An orchard sprayer's fan blows into a flat housing and out at its sides and top. Design the housing's rear wall, through which the air enters; 300 a year.

Take the fan's axis as zero. A duct of 590 mm outside and 586 mm inside butts on from behind, with a welded flange out to 318 mm radius. The flange has six evenly spaced 6.6 mm holes at 309 mm radius, the first 17 degrees anticlockwise from the top, seen from the front. Duct, flanges and guard weigh 9 kg, have their centre of mass 110 mm behind the wall and reach 197 mm back; bumps reach 3 g. Four ribs end on the front face, out to 305 mm radius, and two spacers at 345 mm, 12 degrees each side of the top. A thin sheet closes the foot. Its underside runs from (±376, −167) to (±237, −274), in to ±143, then down to −313. The wall needs a weld ledge outside it. Stay within 800 mm width, and 400 mm above the axis. Hands reach the outer edge, which must be broken on a router.

This is a flat plate with one large hole, so it is laser-cut from 3.04 mm S235, which welds readily to duct, ribs and foot. The hole is 586.2 mm, flush with the inside of the duct, so no step disturbs the incoming air.

The top is a 378 mm arc, which leaves a band 85 mm wide round the hole and covers the spacers. Straight sides run down to −181, then slope in to ±240 at −277 and end in a trough 290 mm wide at −315. This edge stands about 2 mm or more outside the foot sheet, as a ledge for the weld.

Duct and guard at 3 g pull with 265 N; with the centre of mass 110 mm back that is 29 N·m, spread round nearly the whole flange. The flange stands past the plate by up to 3 mm under the trough and 5 mm at the trough's upper corners. Its weld stops there, for about 110 mm of a rim 2000 mm long, which so small a load allows.

For the router the plate has to be held without clamps on its rim. Six 6.6 mm holes at 309 mm radius do this. They lie midway between the flange's own holes, so the flange covers them later, and they are welded shut.

The model, in CadQuery:

```python
"""Ring plate."""

from math import cos, radians, sin
import cadquery as cq

SKIN = 1.9
SHEET = 3.04
CLEAR = {3: 3.4, 4: 4.5, 5: 5.5, 6: 6.6, 8: 9, 10: 11, 12: 13.5, 16: 16.5}  # clearance holes
FAN_Z = 705
DUCT_R = 295
HOUSING_R, HOUSING_KNEE_Z, HOUSING_FOOT, SUMP_HALF, SUMP_Z = 378, 524, (240, 428), 145, 390
GUARD_SCREW_R, GUARD_ANGLE, SPOKES = 309, 17, 6


def polar(radius, angle, centre=(0, 0)):
    return centre[0] + radius * cos(radians(angle)), centre[1] + radius * sin(radians(angle))


def housing_blank(thickness):
    knee, foot, sump = HOUSING_KNEE_Z - FAN_Z, HOUSING_FOOT[1] - FAN_Z, SUMP_Z - FAN_Z
    half = [(HOUSING_R, 0), (HOUSING_R, knee), (HOUSING_FOOT[0], foot), (SUMP_HALF, foot), (SUMP_HALF, sump)]
    return (
        cq.Workplane("XY")
        .polyline([*half, *((-x, y) for x, y in reversed(half))])
        .threePointArc((0, HOUSING_R), (HOUSING_R, 0))
        .close()
        .extrude(thickness)
        .edges("|Z")
        .filter(lambda edge: abs(edge.Center().y - knee) < 1)
        .fillet(15)
    )


def guard_screw_points(share=0):
    """On the duct flange's hole circle, turned on by a share of the pitch."""
    return [polar(GUARD_SCREW_R, 90 + GUARD_ANGLE + 360 * (k + share) / SPOKES) for k in range(SPOKES)]


plate = (
    housing_blank(SHEET)
    .faces(">Z")
    .workplane(origin=(0, 0, 0))
    .hole(2 * (DUCT_R - SKIN))
    .pushPoints(guard_screw_points(0.5))  # under the duct flange: they hold the plate while its edges are broken, and are plug-welded shut
    .hole(CLEAR[6])
)

result = plate
```
